- Sits between the two ball bearings of a robot's wheel shaft.
- Bearings: 12 x 28 x 8 mm, inner rings 17.1 mm outside. With the inboard bearing's outboard face as datum, the other's face is at 16 mm.
- The shaft is 12 mm and is pressed through both inner rings after bearings and spacer are in the housing. The pressing force must not pass through the balls.
- Until the shaft arrives, nothing else holds the spacer in line; the housing's bore is 28 mm.
- In use it turns with the shaft at 28 rpm, while the outer rings stand still.
- Sealed, greased space.
- 200 a year.

Pressing force must go from one inner ring straight to the other. The spacer is therefore exactly 16 mm long and touches the bearings only with two hubs of 16 mm diameter, inside the 17.1 mm rings.

A plain tube of that size would drop to the bottom of the 28 mm bore and block the shaft. A collar of 27.4 mm in the middle prevents this: it can sink by only 0.3 mm, and the shaft's lead-in picks it up. The collar stops 3 mm short of each bearing, so it never rubs on seals or outer rings. The 12.2 mm bore slides over the shaft.

It carries nothing but compression, so 6061 bar is enough. It is turned and drilled, then turned round on the collar to face the second hub to length, because that length sets the bearings' fit.

The model, in CadQuery:

```python
"""Bearing spacer. Between the inner rings, so that pressing the shaft in loads no ball; its collar centres it in the housing until then."""

import cadquery as cq

B6001 = (12, 28, 8, 17.1)
WHEEL_BEARING_ZS = (141, 165)

SPACER_L, SPACER_HUB = WHEEL_BEARING_ZS[1] - WHEEL_BEARING_ZS[0] - B6001[2], 16

hub = cq.Workplane("XY").circle(SPACER_HUB / 2).extrude(SPACER_L)

spacer = (
    cq.Workplane("XY")
    .workplane(offset=3)
    .circle((B6001[1] - 0.6) / 2)
    .extrude(SPACER_L - 6)
    .edges("%CIRCLE")
    .chamfer(0.3)
    .union(hub)
    .faces(">Z")
    .workplane(origin=(0, 0, SPACER_L))
    .hole(B6001[0] + 0.2)
)

result = spacer
```
